- Outer face of the right-hand dummy track on a tank-styled bench machine; it closes the track and holds the outer ends of 17 metal tread bars.
- Datum: x from the machine's middle, y backward, z up from the bench.
- It bears at x 152.5 on a hollow pod and on two posts with M5 threads at y -60 and 88, z 29.
- Bars: 11 x 6 mm, 53 long, M3 thread in the outer end. Nothing else holds them: their inner ends are free, 0.95 mm off the pod. Centres (y, z):
  - bottom, level, z 4: y -95, -61, -27, 7, 41, 75
  - top, level: (-67, 80.5), (-28, 83.5), (10, 86.5), (55, 87.5)
  - front, rising 66°: (-131, 31), (-124, 47), (-117, 62)
  - nose, 48° the other way: (-127, 13)
  - rear, falling 47°: (80, 82), (92, 69), (104, 57)
- The bars must not twist.
- The machine stands on feet; this part stays off the bench and within x 160, half of the machine's 320 mm width.
- It gets knocked in vans. 1,500 a year.

Seventeen bars with one screw each would turn under a knock. So each end sits in a pocket 1 mm deep, 0.25 mm wider than the bar at its mouth and 0.14 mm at its floor, which places it and stops it twisting; the screw pulls it in, and alone keeps the bar from tipping. A push toward the pod on the free end pulls at the screw 53 / 3 = 18 times as hard, until the end has moved 0.95 mm and rests on the pod. Where a bar lies close to the rim, its pocket runs out through the edge and leaves no sliver of plastic.

Forming pockets, holes and relief in one shot suits moulded ABS. The plate is 3 mm thick and follows the track's outline, 258 mm long and 91 mm high, with its lower edge 1 mm above the bench.

Six road wheels, 28 mm across, stand 3 mm proud as thin rings. Solid discs would leave thick spots that sink as they cool. Two of the wheels surround the M5 screws, which then look like hubs.

The long fender stands out to x 160, all that the width allows. It is hollow from behind with a 2.5 mm wall, again to avoid thick plastic, and its sides slope 8 degrees.

The model, in FreeCAD:

```python
"""Right side plate."""

import math
import FreeCAD as App
import Part
from FreeCAD import Vector

WALL = 2.5  # of the large mouldings
DRAFT, SHUT_OFF = 1, 3  # degrees: of walls, and of edges where the halves of a mould meet
CLEAR = {3: 3.4, 4: 4.5, 5: 5.5, 6: 6.6}
RIGHT = Vector(1, 0, 0)
BASE_HALF = 85
POD_POSTS, POD_POST = [(-60, 29), (88, 29)], 65
POD_OUT = BASE_HALF + WALL + POD_POST
SIDE_PLATE = 3
TRACK_HALF = 160
TRACK = [(-113, 79, 5), (-62, 86, 40), (16, 91.5, 40), (74.5, 92, 8), (121.5, 45, 12), (119, 18, 12), (101, 1, 8), (-121, 1, 6), (-138.5, 21, 6)]
STEPS = [(-67, 77), (-28, 80), (10, 83), (55, 84)]  # seats of the upper bars
POD_NOSE = [(-118, 7.5), (-131, 22), (-110.5, 68), (-115, 70), (-111, 77)]
POD_TAIL = [(68, 89.5), (113, 42), (112, 20), (99, 7.5)]
NOSE_TREADS, TAIL_TREADS, FLOOR_TREADS = [8.5, 25.5, 42.5], [14, 31, 48], [24, 58, 92, 126, 160, 194]  # front, rear and bottom bars, as distances along the pod's sides
TREAD_WIDTH = 11
TREAD_HEIGHT = 6
TREAD_GAP, TREAD_SUNK = 0.5, 1  # each bar stands clear of the pod, in a pocket of the side plate that places and clocks it
WHEELS, WHEEL_D = range(-97, 89, 37), 28


def outline(x, corners):
    """A closed wire square to the X axis, through corners (y, z) or (y, z, radius)."""
    points, bends, edges = [Vector(x, c[0], c[1]) for c in corners], [], []
    for k, (corner, p) in enumerate(zip(corners, points)):
        a = (points[k - 1] - p).normalize()
        b = (points[(k + 1) % len(points)] - p).normalize()
        radius, half = sum(corner[2:]), a.getAngle(b) / 2
        leg = radius / math.tan(half)
        middle = p + (a + b).normalize() * (radius / math.sin(half) - radius) if radius else None
        bends.append((p + a * leg, middle, p + b * leg))
    for (start, middle, end), following in zip(bends, bends[1:] + bends[:1]):
        if middle is not None:
            edges.append(Part.Arc(start, middle, end).toShape())
        edges.append(Part.LineSegment(end, following[0]).toShape())
    return Part.Wire(edges)


def inset(corners, by):
    """The same outline with every side moved inward."""
    points, moved = [Vector(c[0], c[1], 0) for c in corners], []
    turn = math.copysign(1, sum(a.cross(b).z for a, b in zip(points, points[1:] + points[:1])))
    for k, (corner, p) in enumerate(zip(corners, points)):
        a = (p - points[k - 1]).normalize()
        b = (points[(k + 1) % len(points)] - p).normalize()
        q = p + Vector(-a.y - b.y, a.x + b.x, 0) * (turn * by / (1 + a.dot(b)))
        bend = math.copysign(1, turn * a.cross(b).z)
        moved.append((q.x, q.y, *[max(r - by * bend, 0.3) for r in corner[2:]]))
    return moved


def oblong(a0, a1, b0, b1):
    return [(a0, b0), (a1, b0), (a1, b1), (a0, b1)]


def rise(length, draft=DRAFT):
    return abs(length) * math.tan(math.radians(draft))


def prism(start, end, corners, draft):
    """An outline drawn along the X axis; it narrows toward its end."""
    narrowed = inset(corners, rise(end - start, draft))
    return Part.makeLoft([outline(start, corners), outline(end, narrowed)], True, True)


def post(start, end, at, d, draft=0.5):
    """A round post of diameter d at its end, which widens toward its start."""
    length = abs(end - start)
    return Part.makeCone(d / 2 + rise(length, draft), d / 2, length, Vector(start, *at), Vector(end - start, 0, 0))


def drill(spots, d):
    """Tools for holes through the plate."""
    return [Part.makeCylinder(d / 2, SIDE_PLATE, Vector(POD_OUT, *spot), RIGHT) for spot in spots]


def tread_seats():
    """For each tread bar the middle of its seat on the pod, and the way along that side."""
    rows = [
        (POD_NOSE[1], POD_NOSE[2], NOSE_TREADS),
        (POD_NOSE[0], POD_NOSE[1], [10]),
        (POD_TAIL[0], POD_TAIL[1], TAIL_TREADS),
        (POD_TAIL[3], POD_NOSE[0], FLOOR_TREADS),
    ]
    seats = []
    for a, b, distances in rows:
        start = Vector(*a, 0)
        way = (Vector(*b, 0) - start).normalize()
        seats += [(start + way * s, way) for s in distances]
    return seats + [(Vector(*step, 0), Vector(1, 0, 0)) for step in STEPS]


def beside(seat, along, out):
    at, way = seat
    p = at + way * along + Vector(-way.y, way.x, 0) * out
    return p.x, p.y


def tread_spots():
    return [beside(seat, 0, TREAD_GAP + TREAD_HEIGHT / 2) for seat in tread_seats()]


def tread_pockets():
    """They run out through the plate's edge where a bar lies close to it."""
    edge, half, pockets = outline(0, TRACK), TREAD_WIDTH / 2 + 0.15, []
    for seat in tread_seats():
        low, high = TREAD_GAP - 0.15, TREAD_GAP + TREAD_HEIGHT + 0.15
        ends = [Part.Vertex(Vector(0, *beside(seat, along, high))) for along in (-half, half)]
        if min(edge.distToShape(end)[0] for end in ends) < 1.2:
            high += 4
        corners = [beside(seat, *corner) for corner in oblong(-half, half, low, high)]
        pockets.append(prism(POD_OUT - 0.5, POD_OUT + TREAD_SUNK, corners, SHUT_OFF))
    return pockets


FENDER = [(-100, 52, 3), (84, 52, 3), (62, 79, 3), (-96, 68, 3)]


def fender(w):
    return prism(POD_OUT + 1 - 2 * bool(w), TRACK_HALF - w, inset(FENDER, w), 8)


def make_right_side_plate():
    face = POD_OUT + SIDE_PLATE
    plate = prism(POD_OUT, face, TRACK, DRAFT)
    plate = plate.fuse(fender(0)).removeSplitter()
    plate = plate.cut([fender(WALL)] + tread_pockets())
    rings = []
    for y in WHEELS:  # road wheels in relief
        at = (y, POD_POSTS[0][1])
        for d, high in ((WHEEL_D, 3), (14, 2)):
            rings.append(post(face - 1, face + high, at, d, 2).cut(post(face + high, face - 1, at, d - 3.6, 2)))
    plate = plate.fuse(rings).removeSplitter()
    return plate.cut(drill(tread_spots(), CLEAR[3]) + drill(POD_POSTS, CLEAR[5]))


result = make_right_side_plate()
Part.show(result)
```
